- Front and top of the tower round a sample changer's needle lift; a separate cover closes sides and back.
- The cover is 1.21 mm sheet, its side walls flush with the tower's sides. M4 screws hold it at y = 303, z = 60 and 200 on each side, and from above at x = 312 and 450, y = 315 and 375, where it has its own nuts.
- Datum: x from the base's left, y from its front, z from the bed plate. Face at y = 292; tower x = 301 to 461, back y = 408, top z = 305.
- An 8 mm arm comes out at x = 382, its axis moving from z = 148 to 253.
- A pot bracket hangs on M4 screws at (359, 96) and (409, 96), loaded by 66 N, 29 in front.
- Small brackets: M3 at (333, 260), (333, 280), (350.5, 209.5), (350.5, 227.5).
- Clips: M4 at (349.5, 150), (447.5, 143), (447.5, 159.5).
- Leads in 12 mm grommets: (316, 218.5), (331, 25). A 3 mm tube: (438, 123).
- M4 screws from below at x = 322 and 444, y = 303. Between x = 378 and 412 a motor needs room behind y = 303.
- Solvent splashes. 200 a year.

Everything here hangs on one face, so face, top, side lips and sill are one sheet: 1.52 mm steel, laser-cut, bent and powder coated.

The arm's slot is 10 x 135. That leaves 1 mm at each side, and at least 10 mm beyond the arm at both ends of its travel. Side lips and sill, 18 deep, stiffen the face against the pot's 66 × 29 = 1.9 N m, and give the cover and the bed something to screw to. Brackets, clips, the cover's sides and the bed's screws get clinch nuts, because the sheet holds only two turns of an M4 thread.

The top runs back to y = 408 and laps over the cover's side walls, so splashes run off outside. The sill is notched from x = 378 to 412 for the motor. Edges are broken by 0.3; the piece is too large to tumble, so it needs brushing before it is bent.

The model, in build123d:

```python
"""Tower front."""

from build123d import *

SHIM = 0.76
THIN = 1.21
MEDIUM = 1.52
THICK = 2.28
BEND_R = {SHIM: 1, THIN: 1.5, MEDIUM: 2, THICK: 2.5}
SEAM = 0.2  # gap where two sheet edges meet
EDGE_BREAK = 0.3  # on cut edges that a hand meets
CLEAR = {3: 3.4, 4: 4.5, 5: 5.5, 6: 6.6, 10: 10.5}
CLINCH = {3: (4.2, 6.3, 1.5), 4: (5.4, 7.9, 2), 5: (6.4, 8.7, 2)}  # shank, body, height
BASE_D = 408
ACCESS_HOLE = 10
NEEDLE_X = 382
TOWER_X0, TOWER_X1, TOWER_Y, TOWER_H = 301, 461, 292, 305
TOWER_UNDER, TOWER_LIP = TOWER_H - MEDIUM, 18
SLOT_W, SLOT_Z0, SLOT_Z1 = 10, 132, 267
TOP_SCREWS = [(x, y) for x in (TOWER_X0 + 11, TOWER_X1 - 11) for y in (315, 375)]
SIDE_SCREWS = [(TOWER_Y + 11, z) for z in (60, 200)]
SILL_SCREWS = [(x, TOWER_Y + 11) for x in (322, 444)]
SILL_NOTCH = (378, 412, 303)
TUBE_SCREWS = [(333, 260), (333, 280)]
DRAIN_X1 = 343
DRAIN_Z0 = 196
DRAIN_Z1 = 241
DRAIN_AT = (325, (DRAIN_Z0 + DRAIN_Z1) / 2)
DRAIN_SCREWS = [(DRAIN_X1 + 7.5, DRAIN_AT[1] + z) for z in (-9, 9)]
HOSE_CLIP, AIR_CLIPS, AIR_HOLE, AIR_SLOT, LEAD_HOLE = (349.5, 150), [(447.5, 143), (447.5, 159.5)], (438, 123), (8, 4.5), 12
LEAD_HOLES = [(316, DRAIN_AT[1]), (331, 25)]  # for the drain valve and the vial sensor
POT_WALL_SCREWS = [(359, 96), (409, 96)]
FACE_X0, FACE_X1 = TOWER_X0 + THIN, TOWER_X1 - THIN
FACE_M3, FACE_M4 = TUBE_SCREWS + DRAIN_SCREWS, [*POT_WALL_SCREWS, HOSE_CLIP, *AIR_CLIPS]
WAY = {"x": (1, 0, 0), "y": (0, 1, 0), "z": (0, 0, 1), "-x": (-1, 0, 0), "-y": (0, -1, 0), "-z": (0, 0, -1)}
CUT = Mode.SUBTRACT


def prism(sketch, axis, start, end, mode=Mode.ADD):
    """Extrudes a sketch along an axis; the sketch's x and y are the two other axes, in their order."""
    plane = {"x": Plane.YZ.offset(start), "y": Plane.XZ.offset(-start), "z": Plane.XY.offset(start)}[axis]
    extrude(plane * sketch, amount=end - start, dir=WAY[axis], mode=mode)


def slab(x0, x1, y0, y1, z0, z1, mode=Mode.ADD):
    with Locations((x0, y0, z0)):
        Box(x1 - x0, y1 - y0, z1 - z0, align=Align.MIN, mode=mode)


def outline(*corners):
    """A polygon; a corner with a third number is rounded to that radius."""
    with BuildSketch() as shape:
        Polygon(*[c[:2] for c in corners], align=None)
        for u, v, r in (c for c in corners if len(c) == 3 and c[2]):
            fillet(shape.vertices().sort_by_distance((u, v, 0))[0], r)
    return shape.sketch


def panel(u0, u1, v0, v1, r=0):
    return outline((u0, v0, r), (u1, v0, r), (u1, v1, r), (u0, v1, r))


def slots(spots, length, w, turn=90):
    with BuildSketch() as shape:
        with Locations(*spots):
            SlotOverall(length, w, rotation=turn)
    return shape.sketch


def rounds(spots, d):
    with BuildSketch() as shape:
        with Locations(*spots):
            Circle(d / 2)
    return shape.sketch


def pierce(axis, start, end, spots, d):
    prism(rounds(spots, d), axis, start, end, CUT)


def strip(t, *points):
    """The section of a sheet with square bends: points run along one skin, and the metal lies to their left."""
    ways = [(Vector(b) - Vector(a)).normalized() for a, b in zip(points, points[1:])]
    near, far = [], []
    for point, before, after in zip(points, [None, *ways], [*ways, None]):
        inward = sum((Vector(-w.Y, w.X) for w in (before, after) if w is not None), Vector()) * t
        radii = (0, 0) if before is None or after is None else (BEND_R[t] + t, BEND_R[t])[::round(before.cross(after).Z)]
        near.append((*point, radii[0]))
        far.append((point[0] + inward.X, point[1] + inward.Y, radii[1]))
    return outline(*near, *far[::-1])


def bend(t):
    """How far a bend reaches from the outer corner."""
    return BEND_R[t] + t


def break_edges(part, t, size):
    """Chamfers a sheet's outline and openings on both skins, but not the holes for screws and clinch nuts. Size 0 leaves it as the laser cuts it."""
    if size:
        cut = part.faces().filter_by(lambda face: 2 * face.area < t * face.outer_wire().length)
        skins = set((part.faces() - cut).edges())
        chamfer([e for e in cut.edges() if e in skins and not (e.is_closed and round(2 * e.radius) < ACCESS_HOLE)], size)


edge = EDGE_BREAK

x0, x1, b = FACE_X0, FACE_X1, bend(MEDIUM) + SEAM
lip, inner = TOWER_Y + TOWER_LIP, TOWER_Y + MEDIUM
with BuildPart() as part:
    prism(strip(MEDIUM, (BASE_D, TOWER_H), (TOWER_Y, TOWER_H), (TOWER_Y, 0), (lip, 0)), "x", x0 + b, x1 - b)
    prism(strip(MEDIUM, (x0, lip), (x0, TOWER_Y), (x1, TOWER_Y), (x1, lip)), "z", b, TOWER_H - 5)
    slab(TOWER_X0, TOWER_X1, TOWER_Y + b, BASE_D, TOWER_UNDER, TOWER_H)  # the top laps over the cover's walls
    prism(panel(*SILL_NOTCH, lip + 5, 3), "z", 0, MEDIUM, CUT)
    prism(slots([(NEEDLE_X, (SLOT_Z0 + SLOT_Z1) / 2)], SLOT_Z1 - SLOT_Z0, SLOT_W), "y", TOWER_Y, inner, CUT)
    prism(slots([AIR_HOLE], *AIR_SLOT), "y", TOWER_Y, inner, CUT)
    for spots, d in ((FACE_M3, CLINCH[3][0]), (FACE_M4, CLINCH[4][0]), (LEAD_HOLES, LEAD_HOLE)):
        pierce("y", TOWER_Y, inner, spots, d)
    pierce("x", x0, x1, SIDE_SCREWS, CLINCH[4][0])
    pierce("z", 0, MEDIUM, SILL_SCREWS, CLINCH[4][0])
    pierce("z", TOWER_UNDER, TOWER_H, TOP_SCREWS, CLEAR[4] + 0.5)
    break_edges(part, MEDIUM, edge)

result = part.part
```
